A removable panel on the front of an instrument stands 10.85 mm above the board behind it, including its compressed seal, and a small turn button at each end keeps it in place while its main screws are out. This part raises the button to the panel's level: the pivot is 10.5 mm from the panel's edge, and the button is 10 mm wide and 4.5 mm thick, with a heel 5.5 mm behind the pivot, turning on a 3 x 20 mm screw with a 0.6 mm washer under its head. Air behind the panel can push each button outward with 7 N, about 17 mm from the pivot; the board extends 31.5 mm beyond the pivot on the other side, and 1,200 parts are made a year.

The height is set by the panel, so the block is 10.85 mm thick and the button lies flat across both. Walnut holds a small screw well; it is routed, drilled, and varnished except on its glue face.

The button works as a lever. With its heel 5.5 mm behind the pivot, 7 N at 17 mm pulls on the screw with about 7 x 22.5 / 5.5 = 29 N. A 2.1 mm pilot runs right through, so the screw bites through the full height of the block and about 4 mm into the board behind.

In plan the block is 19 x 17.5 mm. That gives 330 mm² of glue area and leaves 1 mm beside the panel, which can then be lifted out freely. The two upper long edges are rounded to 2 mm for the fingers.

The part in CadQuery (millimetres):

```python
"""Button block."""

import cadquery as cq

PILOT_D = 2.1
SQUEEZED = 0.85  # what screwed-down leather keeps of its thickness
REED_BOARD_T = 10
GASKET_T = 1
STACK = SQUEEZED * GASKET_T + REED_BOARD_T  # from the face of the board behind to the face of the panel (the reed board)
BLOCK_L = 19
BLOCK_W = 17.5
BLOCK_R = 2

block = (
    cq.Workplane("XY")
    .box(BLOCK_L, BLOCK_W, STACK, centered=(True, True, False))
    .edges("|X and >Z")
    .fillet(BLOCK_R)
    .faces(">Z")
    .workplane(origin=(0, 0, 0))
    .hole(PILOT_D)
)

result = block
```
